- The ring carries a robot's counterbalance drum on two pivots and passes the drum's whole pull into them.
- Datum: where the drum's axis crosses the pivot axis (x).
- Drum: steel tube 324 mm outside, 5 mm wall, through the ring.
- Pivots: needle bearings 37 mm outside and 24 mm long, on 30 mm pins. Their outer ends lie at x = ±188 mm.
- Tie rods: four of 16 mm, parallel to the drum, at (±150, ±90) mm.
- Room: fixed walls at x = ±191 mm.
- Load: up to 53 kN along the drum's axis, shared by both pivots, while the drum swings through about 30°.
- Both bearings must share one line after assembly.
- 1,500 a year, outdoors never, weld dust always.

Each pivot takes 27 kN along the drum, so the ring needs depth in that direction and a firm joint to the thin tube.

It is flame-cut from S355 plate, 50 mm thick, which welds well. Beside each 37 mm bearing seat 6.5 mm of steel remains. Counting only that wall over the 25 mm seat, shear is 26,500/(2 × 6.5 × 25) = 82 MPa.

The bore is 324.1 mm, so the tube slides in and is welded on both sides. Welding pulls the ring, so only 35 mm pilot holes are made first. Afterwards both seats are opened and reamed in line to 37 mm. They end 1 mm short of the tube.

The outline widens to flat cheeks at ±188 mm, which leave 3 mm to each wall. The same cheeks hold the 18 mm tie-rod holes, with about 4 mm of steel toward the tube. Four 8 mm holes clamp the ring for machining.

The part in CadQuery (millimetres):

```python
"""Trunnion ring."""

import math
import cadquery as cq

LEAD = 0.8  # lead-in of seats
DRILL_POINT = 118

TRUNNION_HALF = 188
DRUM_D = 324
TIE_SPOTS = [(150, 90), (-150, 90), (-150, -90), (150, -90)]
RING_WIDTH, RING_BORE, RING_PILOT = 50, DRUM_D + 0.1, 35
BEARING_D, BEARING_WIDTH = 37, 24
RING_HOLD = [(u * 171, v * 50) for u in (-1, 1) for v in (-1, 1)]  # clamping holes

# band with its trunnion lugs
lugs = (
    cq.Workplane("XY")
    .polyline([
        (TRUNNION_HALF, 45), (168, 110), (-168, 110), (-TRUNNION_HALF, 45),
        (-TRUNNION_HALF, -45), (-168, -110), (168, -110), (TRUNNION_HALF, -45),
    ])
    .close()
    .extrude(RING_WIDTH / 2, both=True)
    .edges("|Z")
    .fillet(10)
)
band = cq.Workplane("XY").circle(RING_BORE / 2 + 13).extrude(RING_WIDTH / 2, both=True).union(lugs)

# bore, tie rods and clamping holes
band = (
    band.faces(">Z")
    .workplane(origin=(0, 0, 0))
    .cskHole(RING_BORE, RING_BORE + 2 * LEAD, 90)
    .pushPoints(TIE_SPOTS)
    .hole(18)
    .pushPoints(RING_HOLD)
    .hole(8)
)

# trunnion bearings, stepping down to the pilot holes with the drill's point
seat_floor = TRUNNION_HALF - BEARING_WIDTH - 1  # they stop short of the tube
rise = (BEARING_D - RING_PILOT) / 2 / math.tan(math.radians(DRILL_POINT / 2))
bearing = (
    cq.Workplane("XY")
    .polyline([
        (160, 0),
        (160, RING_PILOT / 2),
        (seat_floor - rise, RING_PILOT / 2),
        (seat_floor, BEARING_D / 2),
        (TRUNNION_HALF, BEARING_D / 2),
        (TRUNNION_HALF, 0),
    ])
    .close()
    .revolve(360, (0, 0, 0), (1, 0, 0))
)

result = band.cut(bearing).cut(bearing.mirror("YZ"))
```
